On the head of an oil-filled transformer switch, this piece turns an upright oil port into a level pipe connection. Taking the port's flat seat as datum, the port is an 18 mm hole with an M8 thread 27 mm to each side and a 30 x 3 mm O-ring around it, for which the seat has no groove. The customer's pipe has an EN 1092 DN20 PN6 flange: 90 mm across, four 11 mm holes on 65 mm. Its axis lies 58 mm above the seat and its face 62 mm from the port's axis. Mineral oil at up to 90 °C and 0.6 bar flows through, and the outside stands in the weather. We need 600 a year, without hard dies.

A flange, a foot and a bend in one piece suggest a casting. Milling it from a block would waste most of the metal, and 600 a year without dies means sand. A356 pours well and, cast sound, holds oil by itself; the paint outside is only against the weather.

I leave out the core. A 20 mm hole drilled up from the foot and an 18 mm hole drilled in from the flange meet at the bend, and neither needs a plug. The upright neck is 34 mm across, so 7 mm of wall remains; the level one is 30 mm, leaving 6 mm. Both are far more than 0.6 bar needs, but they allow for a drill that wanders or a casting that is off centre.

The flange's back and the foot's sides slope for draft. Both sealing faces are machined, and the foot carries the O-ring groove, 2.4 mm deep for a squeeze of a fifth. The foot is 10 mm thick under the screws, with 15 mm counterbores that give the M8 heads a flat seat on the rough casting.

The model, in CadQuery:

```python
"""Pipe elbow."""

import cadquery as cq

SEAL_DEPTH = 2.4
PORT_BOLT = 27
ELBOW_H, ELBOW_REACH, ELBOW_PCD, FOOT_T = 58, 62, 65, 10

PORT_BOLTS = [(0, -PORT_BOLT), (0, PORT_BOLT)]
ELBOW_FACE = cq.Plane(origin=(ELBOW_REACH, 0, ELBOW_H), xDir=(0, 1, 0), normal=(1, 0, 0))

# Stand: a turned foot and column, trimmed to the outline of the foot
section = (
    cq.Sketch()
    .polygon([
        (0, 0), (37, 0), (37, FOOT_T + 1.5), (17, FOOT_T + 3),
        (17, ELBOW_H + 18), (0, ELBOW_H + 18.5), (0, 0),
    ])
    .vertices(cq.selectors.NearestToPointSelector((17, FOOT_T + 3, 0)))
    .fillet(3)
    .reset()
    .vertices(cq.selectors.NearestToPointSelector((17, ELBOW_H + 18, 0)))
    .fillet(14)
    .reset()
)
outline = (
    cq.Workplane("XY")
    .polyline([(0, -44), (24, -14), (25, 0), (24, 14), (0, 44), (-24, 14), (-25, 0), (-24, -14)])
    .close()
    .extrude(90)
    .edges("|Z and (<Y or >Y)")
    .fillet(14)
    .edges("|Z")
    .filter(lambda e: abs(abs(e.Center().x) - 24) < 0.01)
    .fillet(20)
)
stand = (
    cq.Workplane("XY")
    .placeSketch(section)
    .revolve(360, (0, 0, 0), (0, 1, 0))
    .rotate((0, 0, 0), (1, 0, 0), 90)
    .intersect(outline)
)

# Flange: round, with a back that slopes to both sides
flange = (
    cq.Workplane("XY")
    .polyline([
        (ELBOW_REACH, -46), (ELBOW_REACH, 46), (ELBOW_REACH - 13.5, 46),
        (ELBOW_REACH - 15, 0), (ELBOW_REACH - 13.5, -46),
    ])
    .close()
    .extrude(110)
    .intersect(cq.Workplane(ELBOW_FACE).workplane(offset=-20).circle(45).extrude(25))
)
pipe = cq.Workplane(ELBOW_FACE).circle(15).extrude(-ELBOW_REACH)

# Bores, with the drill points left in
port_bore = (
    cq.Workplane("XZ")
    .polyline([(0, 0), (10, 0), (10, ELBOW_H + 5), (0, ELBOW_H + 5 + 0.3 * 20)])
    .close()
    .revolve(360, (0, 0, 0), (0, 1, 0))
)
face_bore = (
    cq.Workplane("XZ")
    .polyline([(ELBOW_REACH, ELBOW_H), (ELBOW_REACH, ELBOW_H + 9), (0, ELBOW_H + 9), (-0.3 * 18, ELBOW_H)])
    .close()
    .revolve(360, (0, ELBOW_H, 0), (1, ELBOW_H, 0))
)

# EN 1092 DN20 PN6
flange_holes = (
    cq.Workplane(ELBOW_FACE)
    .polarArray(ELBOW_PCD / 2, 45, 360, 4)
    .circle(11 / 2)
    .extrude(-16)
)

port_holes = cq.Workplane("XY").pushPoints(PORT_BOLTS).circle(9 / 2).extrude(16)
spot_faces = (
    cq.Workplane("XY", origin=(0, 0, FOOT_T))
    .pushPoints(PORT_BOLTS)
    .circle(15 / 2)
    .extrude(16 - FOOT_T)
)

# A face groove for a cord of 3, squeezed by a fifth.
seal_groove = cq.Workplane("XY").circle(16.5 + 1.5).circle(16.5 - 2.5).extrude(SEAL_DEPTH)

result = (
    flange.union(pipe)
    .union(stand)
    .cut(port_bore)
    .cut(face_bore)
    .cut(flange_holes)
    .cut(port_holes)
    .cut(spot_faces)
    .cut(seal_groove)
)
```
